An instrument has a metal body with a plastic cover on top and a circuit board standing inside. One part near each end of the body must hold both. The same part should serve either end.

Measure from the midpoint between its two fixing screws, on the body's top.

- Body: anodised aluminium, with M2 threads 4.5 mm to each side, across the width.
- Cover: inner walls 25.8 mm apart at the base, leaning inwards by 0.5 degrees. One M2 countersunk screw comes through each wall, 4.2 mm up and 2 mm towards the nearer end of the body.
- Board: stands along the rear wall, held by one M2 screw 15.5 mm up, driven from inside. It must be earthed to the body there.
- Room along the body: 5 mm each way.
- Load: board, cover and handling only. Indoors.
- 4,000 a year, two per instrument.

It has to reach both cover walls, stand up behind the board and conduct, which a U of sheet steel does in one piece. It is laser-cut from 2 mm DC01, bent twice, drilled for the cover screws, tapped and zinc plated. Those four holes wait for the bending because their edges lie only 0.4 mm from the bends: cut in the flat, they would be pulled out of shape. At 2 mm the sheet takes five turns of an M2 thread, so no nuts are needed.

The body's anodising insulates, so the earth runs through the two base screws. Their threads in the body must be bare: tapped after anodising, or plugged during it.

The U is 25.7 mm wide, and its legs lean in by 0.5 degrees like the cover. That leaves 0.05 mm a side all the way up, so the screws do not pull the plastic inwards.

The front leg is 9 mm high, enough for the cover screw. The rear one is 19 mm, to take the board's screw at 15.5 mm on its inner face.

At one end of the body the cover screws lie 2 mm to the left of the middle, at the other 2 mm to the right. Each leg therefore has two threads, at ±2 mm, and one part fits both ends. The length is 9 mm. The base has two 2.4 mm clearance holes.

The model, in build123d:

```python
"""Bracket."""

from build123d import *

M2_CLEAR = 2.4
SHEET_T, BEND_R, SHEET_R = 2, 1, 1.5  # thickness, inside radius of the bends, corners of the legs
DRAFT = 0.5
COVER_SCREW_X = 35
COVER_SCREW_Z = 4.2
BRACKET_X, BRACKET_L, BRACKET_W, EAR_H, POST_LEG_H = 33, 9, 25.7, 9, 19  # the legs lean with the cover's draft, 0.05 from its walls
BRACKET_SCREWS = [(0, -4.5), (0, 4.5)]
EAR_HOLES = [(s * (COVER_SCREW_X - BRACKET_X), COVER_SCREW_Z) for s in (-1, 1)]  # one bracket serves either end
MAIN_SCREW_Z = 15.5
POST_FACE = Pos(0, BRACKET_W / 2 - SHEET_T, 0) * Rot(X=90 + DRAFT)
DOWN = (Align.CENTER, Align.CENTER, Align.MAX)
FOOT_FACE = Plane((0, 0, 0), (1, 0, 0), (0, 0, -1))


def holes(face, places, *steps, mouth=0):
    """Stepped holes into a face of the part being built; each step is (diameter, depth)."""
    with Locations(face), Locations(*places):
        for d, depth in steps:
            Cylinder(d / 2, depth, align=DOWN, mode=Mode.SUBTRACT)
        if mouth:
            Cone(0, mouth / 2, mouth / 2, align=DOWN, mode=Mode.SUBTRACT)


def channel(width, legs, length, lean=0):
    """A U of sheet that lies along x on z = 0, with its two legs' heights."""
    with BuildPart() as p:
        with BuildSketch(Plane.YZ) as section:
            Trapezoid(width, 2 * max(legs), 90 - lean, align=(Align.CENTER, Align.MIN))
            fillet(section.vertices(), BEND_R + SHEET_T)
            offset(amount=-SHEET_T, mode=Mode.SUBTRACT)
            for side, height in zip((Align.MAX, Align.MIN), legs):
                with Locations((0, height)):
                    Rectangle(width, 2 * max(legs), align=(side, Align.MIN), mode=Mode.SUBTRACT)
        extrude(amount=length / 2, both=True)
        fillet(p.edges().filter_by(Axis.Y).filter_by_position(Axis.Z, min(legs) - 1, max(legs) + 1), SHEET_R)
    return p.part


with BuildPart() as p:
    add(channel(BRACKET_W, (EAR_H, POST_LEG_H), BRACKET_L, DRAFT))
    holes(FOOT_FACE, BRACKET_SCREWS, (M2_CLEAR, SHEET_T))
    holes(Plane.XZ.offset(BRACKET_W / 2), EAR_HOLES, (2, BRACKET_W))  # tapped M2
    holes(POST_FACE, [(0, MAIN_SCREW_Z)], (2, 2 * SHEET_T))

result = p.part
```
